The gun of a toy robot ends in a coloured tip that catches the light and marks it as a toy. The tip must survive a fall from a table, have a blunt, closed end, and stay in under a 90 N pull.

The barrel consists of two halves that close round the tip, so it need not pass the muzzle. From the muzzle's face inward, the bore is 9.2 mm across at the mouth and 9.56 mm at 17 mm depth. There a groove begins, 11.6 mm across, which ends at 18.6 mm. Behind it the bore narrows to 7.2 mm. The tip should stand about 12 mm out of the muzzle. One per robot, 100,000 a year.

Light and falls together point to tinted polycarbonate, moulded in a polished tool; polystyrene would be as clear but would crack.

The tip is a closed tube, 12 mm outside the muzzle and 18.5 mm inside. The long seat keeps it from wagging. The wall is about 1.4 mm all along and 1.5 mm at the end, so it cools evenly and shows no sink marks. The outside tapers from 9.44 to 8.9 mm, which follows the bore and frees it from the mould. The front edge is bevelled and the end is flat, with a shallow dish.

A flange at the inner end, 11.4 mm across and 1.4 mm thick, lies in the groove with 0.1 mm of play on each face. A 90 N pull shears it at 90 / (π × 9.44 × 1.4) = 2.2 MPa. One side of the flange is cut flat, 5.1 mm from the axis, so that the stub left by the gate does not touch the groove.

CAD program (FreeCAD, mm):

```python
"""Gun tip."""

import FreeCAD as App
import Part
from FreeCAD import Vector

tip_seat, tip_flange, tip_flat = 18.5, 1.4, 5.1  # how far the tip reaches into the barrel

# (radius, place along the axis)
profile = [
    (3.3, tip_seat),
    (5.7, tip_seat),
    (5.7, tip_seat - tip_flange),
    (4.72, tip_seat - tip_flange),
    (4.45, -10.6),
    (3.6, -12),
    (2.6, -12),
    (2.4, -11.5),
    (0, -11.5),
    (0, -10),
    (3, -10),
]
points = [Vector(r, 0, z) for r, z in profile]
face = Part.Face(Part.makePolygon(points + points[:1]))
tip = face.revolve(Vector(0, 0, 0), Vector(0, 0, 1), 360)

# a flat on the flange leaves room for the gate's vestige
tip = tip.cut(Part.makeBox(5, 18, 40, Vector(tip_flat, -9, -15)))

result = tip
Part.show(result)
```
